- Outer body of a hand coffee grinder, held in the palm while the other hand cranks.
- Heights are from the underside of its floor.
- A hopper stands on the floor. Its outside leans out 4.5° a side, from 72.8 mm across at 38 mm to 76.6 mm at 62 mm. Above that a lip, 78.9 mm across, ends at 63.6 mm.
- An O-ring under the lip needs a 1.2 mm slit between hopper and body.
- A burr neck of 36 mm passes down through the floor's centre. A 37 × 1.5 mm O-ring seals on the floor around it.
- Three 2.9 mm screws come up through the floor on a 48 mm circle, at 60°, 180° and 300°, clamping a collar below. The collar's lip rises 4 mm round the body, 71.8 mm across inside at the floor's underside and 72 mm at its top.
- A jam puts 4 N m through these screws into the hand.
- At most 95 mm across. Kitchen use; the surface may not chip or stain.
- 50,000 a year.

The surface has to survive years of damp hands, so I leave it bare: stainless 304, with no coating to chip. At 50,000 a year a deep-drawn cup in 0.8 mm sheet is the natural process.

The wall follows the hopper's 4.5° lean, which keeps the O-ring's slit even and opens the drawing toward its mouth. Inside it measures 79.3 mm just below the rim's curve. The floor corner has a 3 mm inside radius for the draw.

A cut sheet edge would be sharp in the palm. The rim is therefore turned outward and down by 2.5 mm, to 85 mm across, and its top lies 65 mm above the underside, just over the hopper's lip. The cut edge now looks down at 62.5 mm, where a finger under the rim still meets it, and square corners would be sharp there too. So both corners are deburred and rounded to 0.3 mm after trimming, which leaves 0.2 mm of flat between them.

The floor is pierced after drawing: 36.6 mm in the middle, which clears the neck and leaves the O-ring a flat seat, and three 3.4 mm screw holes. A jam puts 4000 / (3 × 24) = 56 N on each screw, about 24 MPa on the edge of its hole.

The model, in FreeCAD:

```python
"""Shell."""

import FreeCAD as App
import Part
from FreeCAD import Vector
from math import cos, radians, sin, tan

RIM_D, BOWL_D = 85, 79.5
SHELL_H, SHELL_T, SHELL_TAPER, SHELL_CORNER, RIM_R, RIM_DROP = 65, 0.8, 4.5, 3, 1.4, 2.5
EDGE_BREAK = 0.3
SCREW_CIRCLE = 48
SCREW_HOLE = 3.4
FLOOR_TO_RIM = SHELL_H - SHELL_T
RING_NECK_D = 36


def lean(height, angle):
    return height * tan(radians(angle))


def profile(*corners):
    """A closed outline; a corner's third number rounds it."""
    points = [Vector(corner[0], 0, corner[1]) for corner in corners]
    edges = []
    first = last = None
    for i, corner in enumerate(corners):
        point = start = end = points[i]
        arc = None
        if len(corner) == 3:
            radius = corner[2]
            back = (points[i - 1] - point).normalize()
            ahead = (points[(i + 1) % len(points)] - point).normalize()
            half = back.getAngle(ahead) / 2
            start = point + back * (radius / tan(half))
            end = point + ahead * (radius / tan(half))
            middle = point + (back + ahead).normalize() * (radius / sin(half) - radius)
            arc = Part.Arc(start, middle, end).toShape()
        if last is None:
            first = start
        else:
            edges.append(Part.LineSegment(last, start).toShape())
        if arc:
            edges.append(arc)
        last = end
    edges.append(Part.LineSegment(last, first).toShape())
    return Part.Face(Part.Wire(edges))


def shell_bore(z):
    """The shell's inside radius, z above its floor."""
    return BOWL_D / 2 - lean(FLOOR_TO_RIM - z, SHELL_TAPER)


SHELL_INSIDE = [(0, SHELL_T), (shell_bore(0), SHELL_T, SHELL_CORNER), (BOWL_D / 2, SHELL_H, RIM_R), (RIM_D / 2, SHELL_H, RIM_R)]
SHELL_OUTSIDE = [(0, 0), (shell_bore(-SHELL_T) + SHELL_T, 0, SHELL_CORNER + SHELL_T),
                 (shell_bore(FLOOR_TO_RIM - SHELL_T) + SHELL_T, FLOOR_TO_RIM, RIM_R - SHELL_T), (RIM_D / 2 - SHELL_T, FLOOR_TO_RIM, RIM_R - SHELL_T)]
FLOOR_HOLE = RING_NECK_D + 0.6

edge = SHELL_H - RIM_DROP
# the rim is turned down, so that the palm meets a round; the cut edge looks down, its corners rounded for the fingers under it
outline = profile(*SHELL_OUTSIDE, (RIM_D / 2 - SHELL_T, edge, EDGE_BREAK), (RIM_D / 2, edge, EDGE_BREAK), *SHELL_INSIDE[::-1])
shell = outline.revolve(Vector(0, 0, 0), Vector(0, 0, 1), 360)

holes = [Part.makeCylinder(FLOOR_HOLE / 2, SHELL_T)]
for angle in (60, 180, 300):
    position = Vector(cos(radians(angle)), sin(radians(angle)), 0) * (SCREW_CIRCLE / 2)
    holes.append(Part.makeCylinder(SCREW_HOLE / 2, SHELL_T, position))
shell = shell.cut(holes)

result = shell
Part.show(result)
```
